We need the front upright of a bench chiller's frame, which also shrouds the condenser's fan. Heights are from the base's floor, widths from the centre line.

- It stands between floor flanges 16.5 high, 224 apart outside. The floor has two 4.1 mm rivet holes for it at ±80, 13.5 mm behind the condenser's plates. The bath's cradle lies on top at 256.5 mm, on M4 studs at ±80, 13.5 mm behind the condenser's plates.
- In front comes the condenser, 160 wide and 200 high, centred at 109.5 mm. Its end plates fasten at ±92, 60 mm above and below that centre, and its roof at ±50, height 222.5.
- Behind comes a 120 mm square fan on the same centre, 115 mm bore, four holes at 105 mm pitch. It must come off rearward.
- Two 6 mm refrigerant lines pass at 104 mm to the right, at heights 22 and 197.

The cradle puts about 130 N on it. The cabinet is 236 mm wide inside. Dry, warm air; 1,500 a year.

Post and shroud can be one sheet, so I make a channel in 1.5 mm galvanised steel, laser-cut and bent. The web is 232 mm wide. Both 24 mm flanges point rearward, because the condenser's plates need the front face flat. The flanges take rivets below and the cradle's studs above, 13.5 mm behind that face.

A 115 mm hole matches the fan's bore, with four 4 mm holes round it for pressed-in studs, so the fan's nuts are reached from behind. The lower corners are notched 8 mm wide and 20 high to clear the base's side flanges. Two notches in the right edge, 18 mm deep and 14 high, let the lines through.

The web is weakest across the fan hole, where 117 mm remains. With the load 12.75 mm off the middle of the sheet, the stress is 130 x 12.75 / (117 x 1.5² / 6) = 38 MPa, well under the yield of this steel.

The part in build123d (millimetres):

```python
"""Bulkhead."""

from build123d import *

THICK = 1.5
BEND_R = 1.5
WIDE = 5.5
RIVET_HOLE = 4.1
BASE_Z, CRADLE_Z = 10, 268
FLOOR = BASE_Z + THICK
BULKHEAD_W = 232
LEDGE = 24
BULKHEAD_Y = 386.5


def pairs(x, *ys):
    return [(side * x, y) for y in ys for side in (-1, 1)]


FRAME_RIVETS = pairs(80, 21, 373)  # studs take their place at the top
ROWS = 8
ROW_PITCH = 25
CONDENSER_Z = 121
ROW_Z = [CONDENSER_Z + ROW_PITCH * (i - (ROWS - 1) / 2) for i in range(ROWS)]
END_RIVETS, FAN_PITCH = pairs(92, CONDENSER_Z - 60, CONDENSER_Z + 60), 105
BAFFLE_Z = CONDENSER_Z + ROWS * ROW_PITCH / 2 + 1
BAFFLE_RIVETS = pairs(50, BAFFLE_Z + 12)
CUT = Mode.SUBTRACT
ABOVE = (Align.CENTER, Align.CENTER, Align.MIN)
UP = (0, 0, 1)
AFT = (0, -1, 0)
RIGHT = (1, 0, 0)


def square(middle, pitch):
    return [(middle[0] + x, middle[1] + y) for x, y in pairs(pitch / 2, -pitch / 2, pitch / 2)]


def plan(y0, z=0):
    """Plane for the product's x and y on a piece whose origin lies at y0."""
    return Plane((0, -y0, z))


def wall(y, z0=0):
    """Plane for the product's x and z on a piece whose origin lies at z0."""
    return Plane((0, y, -z0), RIGHT, AFT)


def pierce(plane, shape, places, depth=2.5):
    """Cuts a hole (a diameter), a window (width, height) or a sketch at each place."""
    if not isinstance(shape, Sketch):
        with BuildSketch(mode=Mode.PRIVATE) as opening:
            Rectangle(*shape) if isinstance(shape, tuple) else Circle(shape / 2)
        shape = opening.sketch
    punch = extrude(Pos(0, 0, -depth) * shape, 2 * depth, dir=UP, mode=Mode.PRIVATE)
    with Locations(*[plane.location * Pos(*p) for p in places]):
        add(punch, mode=CUT)


def window(w, h, r=4):
    with BuildSketch(mode=Mode.PRIVATE) as opening:
        RectangleRounded(w, h, r)
    return opening.sketch


def flange(edge, out, up, length, height, t, r=BEND_R, wider=0, corner=0):
    """A right-angled bend and its leg; edge is the middle of the line where the outer faces would meet."""
    with BuildPart(mode=Mode.PRIVATE) as leg:
        with BuildSketch(Plane.XZ):
            with Locations((-r - t, r + t)):
                Circle(r + t)
                Circle(r, mode=CUT)
                Rectangle(r + t, r + t, align=(Align.MIN, Align.MAX), mode=Mode.INTERSECT)
        extrude(amount=length / 2, both=True)
        with Locations((-t / 2, 0, r + t)):
            Box(t, length + 2 * wider, height - r - t, align=ABOVE)
        if corner:
            fillet(leg.edges().filter_by(Axis.X).group_by(Axis.Z)[-1], corner)
    return Plane(edge, out, up) * leg.part


def pan(w, l, t, sides=0, rear=0, front=0, up=UP, r=BEND_R):
    """A sheet, w x l outside, its outer face on z = 0, with flanges of the given heights."""
    bend = r + t
    flat_w, y0, y1 = w - 2 * bend * bool(sides), bend * bool(rear) - l / 2, l / 2 - bend * bool(front)
    wider = r - 0.2 if sides and rear and front else 0  # corners are closed to a hairline and not welded
    with BuildPart(mode=Mode.PRIVATE) as sheet:
        with Locations((0, (y0 + y1) / 2, up[2] * t / 2)):
            Box(flat_w, y1 - y0, t)
        for side, height in ((-1, rear), (1, front)):
            if sides:
                add(flange((side * w / 2, (y0 + y1) / 2, 0), (side, 0, 0), up, y1 - y0, sides, t, r, wider))
            if height:
                add(flange((0, side * l / 2, 0), (0, side, 0), up, flat_w, height, t, r, wider))
    return sheet.part


def upright(width, y0, toward, places):
    """A channel that stands between base and cradle, the outside of its web on y = 0."""
    height = CRADLE_Z - FLOOR
    with BuildPart(mode=Mode.PRIVATE) as channel:
        add(Plane((0, 0, height / 2), RIGHT, toward) * pan(width, height, THICK, rear=LEDGE, front=LEDGE))
        pierce(plan(y0), RIVET_HOLE, places)
        pierce(plan(y0, height), WIDE, places)
    return channel.part


with BuildPart() as bulkhead:
    add(upright(BULKHEAD_W, BULKHEAD_Y, AFT, FRAME_RIVETS[2:]))
    pierce(wall(0, FLOOR), (16, 40), pairs(BULKHEAD_W / 2, FLOOR), LEDGE)  # clears the base's sides
    pierce(wall(0, FLOOR), 115, [(0, CONDENSER_Z)])
    pierce(wall(0, FLOOR), 4, square((0, CONDENSER_Z), FAN_PITCH))
    pierce(wall(0, FLOOR), RIVET_HOLE, END_RIVETS + BAFFLE_RIVETS)
    pierce(wall(0, FLOOR), window(36, 14), [(BULKHEAD_W / 2, ROW_Z[0]), (BULKHEAD_W / 2, ROW_Z[-1])])  # the lines pass here

result = bulkhead.part
```
